At the back of a cart's column, a steel plate carries the rail on which the mains cord is wound, and people also pull the cart by that rail. This piece ties the plate to the column's steel tube: measured from the middle of the tube's rear face, one stands 30 mm to each side, and the plate's near face lies 25 mm behind the tube. The plate is 5 mm thick with 5.5 mm holes, and a 1.5 mm cover on it has 4.5 mm holes; the joint must come apart from behind. A 300 N pull straight back on one end of the rail puts 760 N of tension and 7.5 N m of bending on one piece. The shop needs 400 a year.

The cover's 4.5 mm hole suits an M4 screw. The plate pries on the seat's edge, 7 mm from the axis, so the screw pulls with 760 + 7,500 / 7 = 1,830 N. Its 8.8 mm² core carries 210 MPa, which an ordinary steel screw takes.

A plain round post does the rest. It is sawn from 14 mm bar to 25 mm, and tapped M4 for 13 mm from the free end, so a longer screw than needed doesn't bottom. S235 matches the tube and welds to it. The weld runs round 44 mm of edge; even with a 2 mm throat it sees only about 33 MPa.

The diameter also gives the plate a seat 4 mm wide all round its hole, so that it can't rock on the screw.

CAD program (OpenSCAD, mm):

```openscad
// Rail boss. Its origin is the middle of the end welded to the tube, 30 mm to the side of the middle of the tube's rear face; +z points back, to the plate.

$fn = 96;
eps = 0.01;

COLUMN_BACK = 64.5;
SKIN_T = 1.5;
SPINE_D = 80;
SPINE_FRONT = -47;
SPINE_BACK = SPINE_FRONT + SPINE_D;
BOSS_D = 14;
RAIL_PLATE_T = 5;
TAP = 4; // M4
PITCH = 0.7;
TAP_DRILL = 3.3;

BACK_INSIDE = COLUMN_BACK - SKIN_T;
BOSS_L = BACK_INSIDE - SPINE_BACK;

// Blind tapped hole, down from the origin; threads stand at their major diameter.
module tapped(tap_depth) {
    r = TAP_DRILL / 2;
    mouth = TAP / 2;
    depth = tap_depth + 3 * PITCH;
    rotate_extrude()
        polygon([
            [0, eps],
            [0, -depth - r / tan(59)],
            [r, -depth],
            [r, -tap_depth],
            [mouth, -tap_depth],
            [mouth, eps]
        ]);
}

module boss(length) {
    difference() {
        cylinder(d = BOSS_D, h = length);
        translate([0, 0, length]) tapped(13);
    }
}

boss(BOSS_L - RAIL_PLATE_T);
```
